- This part closes the top of a benchtop oven's case and completes the top of its front and rear frames.
- Datum: front face of the case, and the chamber's axis.
- Case outside: 432 wide, 590 deep, top face 216 above the axis.
- Front opening: 364 square, centred on the axis. Rear opening: 364 wide, from 182 above the axis to 211 below it.
- Side panels: their front and rear faces are 34 wide and end on the 45° line at each upper corner. Each has a 22 mm lap that lies under the top.
- Insulation reaches 211 above the axis.
- A gauge pipe with a 33.25 mm thread comes up 86 behind the front as the case is lowered over it. A ring 56 across covers the gap later.
- The back panel takes a 4.2 tapping screw on the centre line, 198 above the axis.
- Hands touch the edges. Indoor use, wiped with alcohol.
- 400 a year.

The top and two frame members can be one bent sheet: 1.21 mm DC01 steel, laser cut, with a 34 mm flange turned down at front and rear. That gives the 364 opening without separate strips. The inner bend radius equals the sheet thickness.

The flange ends are cut at 45° to meet the side panels' faces, and are welded and dressed. The top skin itself keeps its full 432 width, so it covers the side panels and their laps.

The pipe hole is 39 across. It clears the 33.25 thread by 2.9 all round during lowering, and the 56 ring still overlaps it by 8.5. A 3.2 pilot in the rear flange takes the tapping screw. Long cut edges are broken by 0.3 for the hands, and the panel is powder coated with the case.

The part in build123d (millimetres):

```python
"""Top panel."""

from build123d import *

CASE_W = 432
CASE_D = 590
SKIN = 1.21
STILE = 34
EDGE_BREAK, SHORT_EDGE = 0.3, 50  # the welded mitres and the screw hole are shorter, and stay square
HALF = CASE_W / 2
MOUTH = HALF - STILE
BACK_EDGE = 198
PILOT = 3.2
RISER_Y = 86
RISER_CLEAR = 39
CUT = Mode.SUBTRACT
ACROSS = Plane((0, 0, 0), x_dir=(0, 0, 1), z_dir=(-1, 0, 0))


def folded(points, t, r=None):
    """Section of a bent sheet or bar, about its middle line."""
    with BuildSketch() as section:
        with BuildLine():
            FilletPolyline(*points, radius=(r or t) + t / 2)
        trace(line_width=t)
    return section.sketch


def brushed(sheet, t, size, also=()):
    """A sheet piece with its long cut edges, and the short ones that a hand meets, broken on both faces."""
    cut = sheet.faces().filter_by(lambda f: f.area < t * f.outer_wire().length / 2)
    return chamfer(cut.edges().filter_by(lambda e: e.length > SHORT_EDGE or e in also), size) if size else sheet


def panel_section():
    mid = HALF - SKIN / 2
    return folded([(MOUTH, SKIN / 2), (mid, SKIN / 2), (mid, CASE_D - SKIN / 2), (MOUTH, CASE_D - SKIN / 2)], SKIN)


edge = EDGE_BREAK

bend = HALF - 2 * SKIN
with BuildPart() as top:
    with BuildSketch(ACROSS):
        add(panel_section())
    extrude(amount=HALF, both=True)
    with BuildSketch(Plane.XZ):  # mitres, welded and dressed
        Polygon((MOUTH, MOUTH), (HALF, MOUTH), (HALF, bend), (bend, bend), align=None)
        mirror(about=Plane.YZ)
    extrude(amount=-CASE_D, mode=CUT)
    with Locations((0, RISER_Y, HALF)):
        Hole(RISER_CLEAR / 2)
    with BuildSketch(Plane.XZ.offset(-CASE_D)), Locations((0, BACK_EDGE)):  # for the back panel
        Circle(PILOT / 2)
    extrude(amount=SKIN, mode=CUT)

result = brushed(top.part, SKIN, edge)
```
